The front castors of a mobile robot hang on a beam that rocks 1.5° each way. This pin is the beam's pivot.

All distances run inward from the outer face of the front support wall:

- front wall, bore 25 mm: 0 to 8 mm
- two plain bushes in the beam, bore 25 mm: 8.25 to 19.75 mm and 49.75 to 61.25 mm
- shim ring against the rear wall, bore 25 mm: 61.5 to 62.5 mm; it is picked from 0.2 to 2 mm thick to suit the welded walls, so the rear wall may lie up to 0.8 mm nearer or 1 mm farther in
- rear wall, bore 25 mm: 62.5 to 70.5 mm
- the beam's load, up to 4.6 kN across the pin, acts anywhere from 1.5 mm outside that face to 42.5 mm inside it, as the castors swivel

The pin must not turn or creep out. It goes in from the front, and must come out again for service. A removable bracket stands 19 mm in front of the front wall. Floor dust reaches the joint. Yearly need: 300.

The bushes set the diameter, so strength is only a check. With the load at its outermost point, the front wall takes 4.6 × 68 / 62.5 = 5.0 kN, 10.75 mm from the middle of the front bush's sleeve, behind its flange. That bends the pin with 54 N m, or 35 MPa over 1,520 mm³. C45 turned from bar is ample, and blackening protects it without building up the fit.

The shank is 24.93 mm, which leaves 0.07 mm in a 25 mm bore. It is 73 mm long, and its lead-in chamfer takes the last 1.5 mm. The full diameter therefore reaches 71.5 mm in, right through the rear wall, even with the thickest shim.

A flange 45 mm across and 4 mm thick stops against the front wall. Two M4 screws through it, 35 mm apart, keep the pin from turning and creeping. With their heads the pin stands out 8 mm, well short of the bracket.

The model, in CadQuery:

```python
"""Beam pin."""

import math
import cadquery as cq

RAIL_T = 8
RIB_X = 305
PIN_D = 25
PIN_PLAY = 0.07
BUSH_FLANGE = 1.5
END_PLAY = 0.25
PIN_SCREW_R = 17.5
SHIM_T = 1  # ring against the rear wall, picked from 0.2 to 2 to suit the gap between the welded walls
BEAM_BOSS_L = 50
BEAM_BOSS_X = RIB_X + SHIM_T + END_PLAY + BUSH_FLANGE
YOKE_X = BEAM_BOSS_X + BEAM_BOSS_L + BUSH_FLANGE + END_PLAY + RAIL_T

BEAM_PIN_L = math.ceil(YOKE_X - RIB_X + RAIL_T + 2)


def pin_outside(length):
    return [(PIN_D / 2 - 1, length), ((PIN_D - PIN_PLAY) / 2, length - 1.5), ((PIN_D - PIN_PLAY) / 2, 0), (22.5, 0), (22.5, -4)]


length = BEAM_PIN_L

pin = (
    cq.Workplane("XZ")
    .polyline([(0, -4), (0, length), *pin_outside(length)])
    .close()
    .revolve(360, (0, 0), (0, 1))
    .faces("<Z")
    .workplane(origin=(0, 0, -4))
    .polarArray(PIN_SCREW_R, 0, 360, 2)
    .hole(4.5)
)

result = pin
```
